This fitting joins a drone's leg to its landing skid. Both are 18 mm aluminium tubes with a 1.5 mm wall, and they meet at right angles. Take the skid's axis as datum. The skid runs straight through, and the leg's end stops 13 mm above.

One M3 bolt crosses the leg 28 mm above the datum, parallel to the skid. Another crosses the skid on the leg's centreline, square to both tubes. A foam sleeve on the skid begins 45 mm to one side of the leg. The leg leans 19 degrees from vertical, and a landing pushes up with 300 N. It sits in mud and wet grass and gets kicked. Four to a drone makes 4,000 a year.

Two crossing sockets with closed walls would be slow to machine, and 4,000 a year justifies a mould. Glass-filled nylon takes the knocks and doesn't corrode against the tubes. The body is 23.5 mm across, which leaves 2.7 mm of wall round the skid, and 44 mm long, well clear of the foam. The stem reaches 38 mm up, so it holds 25 mm of leg.

Three slides form the bores. These widen by 0.25 mm a side toward their mouths so that the slides draw out. The leg stands on two crossed ribs 1.5 mm high, which lets the socket's floor have a rounded corner without the tube riding on it. The tube's rim meets the ribs on about 12 mm², so 284 N along the leg makes 24 MPa.

A 2 mm blend in the crotch between stem and run takes the sharp corner out of the bending path.

The part in build123d (millimetres):

```python
"""Skid tee."""

from functools import cache
from build123d import *

LEG_BORE = 18.1
TEE_D, TEE_RUN, TEE_STEM, TEE_SEAT, TEE_BOLT = 23.5, 44, 38, 13, 28
TEE_BLEND, TEE_RIB_H, TEE_RIB_W = 2, 1.5, 2  # the leg stands on two ribs, above the round of its socket's floor
X = Vector(1, 0, 0)
Y = Vector(0, 1, 0)
UP = (Align.CENTER, Align.CENTER, Align.MIN)
DOWN = (Align.CENTER, Align.CENTER, Align.MAX)
COARSE = {3: 0.5, 4: 0.7, 5: 0.8}


def outline(points, plane=Plane.XY, radius=0, grow=0):
    """A closed sketch through points, moved outward by grow, its corners rounded."""
    with BuildSketch(plane) as sketch:
        Polygon(*points, align=None)
        if grow:
            offset(amount=grow, kind=Kind.INTERSECTION)
        if radius:
            fillet(sketch.vertices(), radius)
    return sketch.sketch


def hole(at, along, d, depth, tap=False, sink=0):
    return {"at": Vector(at), "along": Vector(along), "d": d, "depth": depth, "tap": tap, "sink": sink}


def drill(*holes):
    """Cuts holes in the piece being built. The core hole of a thread runs two pitches deeper."""
    for h in holes:
        with Locations(Plane(h["at"], z_dir=h["along"])):
            Cylinder(h["d"] / 2, h["depth"], align=UP, mode=Mode.SUBTRACT)
            if h["tap"]:
                Cylinder((h["d"] - COARSE[h["d"]]) / 2, h["depth"] + 2 * COARSE[h["d"]], align=UP, mode=Mode.SUBTRACT)
            if h["sink"]:
                Cone(h["sink"] / 2, h["d"] / 2 - 0.5, (h["sink"] - h["d"]) / 2 + 0.5, align=UP, mode=Mode.SUBTRACT)


TEE_HOLES = [hole((0, -TEE_D / 2, TEE_BOLT), Y, 3.2, TEE_D + 1), hole((TEE_D / 2, 0, 0), -X, 3.2, TEE_D + 1)]


@cache
def tee_moulding():
    mouth, floor = LEG_BORE / 2 + 0.25, TEE_SEAT - TEE_RIB_H
    with BuildPart() as tee:
        Cylinder(TEE_D / 2, TEE_RUN, rotation=(90, 0, -90))
        Cylinder(TEE_D / 2 - 0.25, TEE_STEM, align=UP, rotation=(0, 0, 90))
        fillet(tee.edges().filter_by(GeomType.BSPLINE), TEE_BLEND)
        revolve(outline([(0, -TEE_RUN / 2), (mouth + 0.5, -TEE_RUN / 2), (mouth, 0.5 - TEE_RUN / 2), (LEG_BORE / 2, 0), (mouth, TEE_RUN / 2 - 0.5),
                         (mouth + 0.5, TEE_RUN / 2), (0, TEE_RUN / 2)]),
                Axis.Y, mode=Mode.SUBTRACT)
        with BuildSketch(Plane.XZ) as socket:
            Polygon((0, floor), (LEG_BORE / 2, floor), (mouth, TEE_STEM - 0.5), (mouth + 0.5, TEE_STEM), (0, TEE_STEM), align=None)
            fillet(socket.vertices().sort_by_distance((LEG_BORE / 2, floor))[0], TEE_RIB_H - 0.2)
        revolve(axis=Axis.Z, mode=Mode.SUBTRACT)
        with Locations((0, 0, TEE_SEAT)):
            with PolarLocations(0, 2, 45, 180):
                Box(LEG_BORE + 1, TEE_RIB_W, TEE_RIB_H + 0.5, align=DOWN)
    return tee.part


with BuildPart() as tee:
    add(tee_moulding())
    drill(*TEE_HOLES)

result = tee.part
```
